Three 80 W motors in a robot arm drive their joints by belt. Each needs a mount that lets the belt be tensioned and takes heat away from the motor.

- Motor, with its shaft as datum: 40 mm square flange, pilot Ø30 × 2.5 mm, M4 threads on a 46 mm circle at 45°.
- Structure: two M4 threads at y = ±29 mm. For two of the motors they lie in a flat pad, level with the motor's flange, open for the motor between y = ±22 and ending at ±36 mm. For the third they lie in two posts on the shaft side.
- Adjustment: 2 mm to each side along x, the line between the pulleys.
- Room: the next motor's shaft is 43.5 mm away along x. On the other side of one motor, the arm's wall stands 21.2 mm from the shaft. The pulley's flange, Ø32 mm, starts 6.1 mm above the motor's flange.
- 1200 a year.

A flat plate does all of this, so I laser-cut it from 3 mm 6061, which conducts heat well. The 2.5 mm pilot stays below its upper face, and the pulley's flange runs 3 mm above it.

The outline is 40 × 71 mm with 9 mm corners. I could narrow the ends to ears round the slots, but on the arm's pad the full width gives two contact strips of about 40 × 13 mm for the heat. At 40 mm wide it also leaves 3.5 mm to its neighbour with both at mid-slot, so the two cannot both be drawn the full 2 mm towards each other. The motor beside the arm's wall can slacken its belt by only 21.2 − 20 = 1.2 mm; to use the slot's full 2 mm there, that wall must be set back by 1 mm.

The Ø30.3 hole centres the motor, and two M4 on opposite corners hold it. At y = ±29 a slot for M4 gives ±2 mm along x. The belt is tensioned by drawing the plate back and tightening those two screws.

The model, in FreeCAD:

```python
"""Large motor plate. As wide as the motor at both ends, to lead its heat into the casting."""

import math

import FreeCAD as App
import Part
from FreeCAD import Vector

Z = Vector(0, 0, 1)

# 80 W at 3000 rpm, with brake
SIDE = 40
PILOT = 30
PCD = 46
EAR = 29  # where its plate's slots lie
CLEAR = 4.5  # M4

PLATE_T = 3
SLOT_TRAVEL = 2  # of a motor, to each side of where its belt is taut


def slot(x, y, travel, width):
    """A slot through the plate, along x, centred at (x, y)."""
    r = width / 2
    a, b = Vector(x - travel, y - r, 0), Vector(x + travel, y - r, 0)
    c, d = Vector(x + travel, y + r, 0), Vector(x - travel, y + r, 0)
    wire = Part.Wire([
        Part.LineSegment(a, b).toShape(),
        Part.Arc(b, Vector(x + travel + r, y, 0), c).toShape(),
        Part.LineSegment(c, d).toShape(),
        Part.Arc(d, Vector(x - travel - r, y, 0), a).toShape(),
    ])
    return Part.Face(wire).extrude(Z * PLATE_T)


half_length = EAR + 6.5
plate = Part.makeBox(SIDE, 2 * half_length, PLATE_T, Vector(-SIDE / 2, -half_length, 0))
corners = [e for e in plate.Edges if abs(e.CenterOfMass.z - PLATE_T / 2) < 1e-6]
plate = plate.makeFillet(9, corners)

cuts = [Part.makeCylinder(PILOT / 2 + 0.15, PLATE_T)]
for angle in (45, 225):
    a = math.radians(angle)
    position = Vector(PCD / 2 * math.cos(a), PCD / 2 * math.sin(a), 0)
    cuts.append(Part.makeCylinder(CLEAR / 2, PLATE_T, position))
for y in (EAR, -EAR):
    cuts.append(slot(0, y, SLOT_TRAVEL, CLEAR))

result = plate.cut(cuts)
Part.show(result)
```
